Wanted: the arm that carries one motor of a freestyle quadcopter. One shape should serve left and right. The datum is the inner clamp bolt, with x outward along the arm, in mm.

- Two plates clamp it from above and below with M3 bolts at x = 0 and 10.8.
- The motor's axis is at x = 94.5. Its base has M3 holes at 45 degrees to the arm, 16 or 19 mm between opposite holes, and its shaft end needs a 6 mm hole.
- The opposite arm meets this one on a plane that crosses the axis at x = -15.4, at 59 degrees to it. They should support each other.
- A soft grommet, 7.8 mm across, stands at (-2.9, -8.8), and a 5.7 mm screw head at (9.5, 10.3). Touch neither.
- Thrust is 18 N. A crash puts 300 N upward on the motor.
- Mass: 17 g at most.

Yearly need: 8,000.

The crash sets the section. The outer bolt hole leaves 8.7 mm of width, 83.7 mm from the motor. At 6 mm thick that gives 300 x 83.7 / 52 = 480 MPa, within the 600 MPa of carbon-epoxy with two plies in three along the arm. At 5 mm it would be about 690 MPa and fail.

The root is 12.5 mm wide for the bolts and tapers to a 10 mm shank. The pad is 24 mm wide, with four radial slots that take both motor bases and at least 3.7 mm of laminate outside them.

The root's end is cut along the meeting plane, so opposite arms butt together; 0.05 mm is left on each for fitting. A notch of 4.4 mm radius clears the grommet by 0.5 mm and leaves 3.3 mm to the bolt hole. A flat arm can be turned over for the other side.

Arms nest head to tail on the sheet. They are routed in light passes, which keep the plies together. Each weighs about 15 g.

CAD program (build123d, mm):

```python
"""Arm. Its root bears on that of the opposite arm on the centre line, and is notched round the grommet."""

import math
from build123d import *

M3_CLEAR = 3.1
ARM_T = 6
STACK_PITCH = 30.5  # standard flight stack: M3 on a 30.5 square
POST = Vector(STACK_PITCH / 2, STACK_PITCH / 2)
ARM_ANGLE = 31  # from the cross axis
BOLT_PITCH = 10.8
INNER_BOLT = Vector(13.2, 24.3)
MOTOR_X = 94.5
ROOT_W, SHANK_W, PAD_W = 12.5, 10, 24
ROOT_TAPER, ROOT_BLEND = (7.5, 19.5), 30
ROOT_END = 14  # from the middle of the frame to the root's inner face
ROOT_GAP = 0.1  # left and right roots are pushed together in the bolts' play before tightening
ROOT_CORNER_R = 0.5
NOTCH_R, NOTCH_BLEND = 4.4, 2
PAD_FLARE, PAD_SIDE, PAD_TIP = 19.5, 10, 20.5  # from the motor's axis
PAD_R, PAD_TIP_R = 5, 6
SHAFT_HOLE_D = 6
MOTOR_CIRCLES = (16, 19)  # standard motor bases: M3 on 16 x 16 and 16 x 19


def tan(angle):
    return math.tan(math.radians(angle))


def nearest(sketch, points):
    return [sketch.vertices().sort_by_distance((*point, 0))[0] for point in points]


def rounded(corners):
    """A polygon with a radius of its own at each corner."""
    with BuildSketch() as shape:
        with BuildLine():
            Polyline([corner[:2] for corner in corners], close=True)
        make_face()
        for x, y, radius in corners:
            if radius:
                fillet(nearest(shape, [(x, y)]), radius)
    return shape.sketch


def on_arm(x, y):
    """A point of the frame's rear left quarter, in the arm's coordinates."""
    point = (Vector(x, y) - INNER_BOLT).rotate(Axis.Z, -ARM_ANGLE)
    return point.X, point.Y


point_x, point_y = on_arm(ROOT_GAP / 2, ROOT_END)
notch_x, notch_y = on_arm(POST.X, POST.Y)
root = [(point_x + (ROOT_W / 2 - point_y) * tan(ARM_ANGLE), ROOT_W / 2, ROOT_CORNER_R), (point_x, point_y, ROOT_CORNER_R),
        (point_x + (ROOT_W / 2 + point_y) / tan(ARM_ANGLE), -ROOT_W / 2, NOTCH_BLEND)]
side = [(ROOT_TAPER[0], ROOT_W / 2, ROOT_BLEND), (ROOT_TAPER[1], SHANK_W / 2, ROOT_BLEND),
        (MOTOR_X - PAD_FLARE, SHANK_W / 2, PAD_R), (MOTOR_X - PAD_SIDE, PAD_W / 2, PAD_R), (MOTOR_X + PAD_SIDE, PAD_W / 2, PAD_R)]
corners = root + [(x, -y, r) for x, y, r in side] + [(MOTOR_X + PAD_TIP, 0, PAD_TIP_R)] + side[::-1]
small, large = MOTOR_CIRCLES
with BuildPart() as arm:
    with BuildSketch() as outline:
        add(rounded(corners))
        with Locations((notch_x, notch_y)):
            Circle(NOTCH_R, mode=Mode.SUBTRACT)
        half_notch = math.sqrt(NOTCH_R**2 - (notch_y + ROOT_W / 2) ** 2)
        fillet(nearest(outline, [(notch_x + way * half_notch, -ROOT_W / 2) for way in (-1, 1)]), NOTCH_BLEND)
    extrude(amount=ARM_T)
    with BuildSketch():
        with Locations((MOTOR_X, 0)), PolarLocations((small + large) / 4, 4, 45):
            SlotCenterToCenter((large - small) / 2, M3_CLEAR)
    extrude(amount=ARM_T, mode=Mode.SUBTRACT)
    with Locations((MOTOR_X, 0)):
        Hole(SHAFT_HOLE_D / 2)
    with Locations((0, 0), (BOLT_PITCH, 0)):
        Hole(M3_CLEAR / 2)

result = arm.part
```
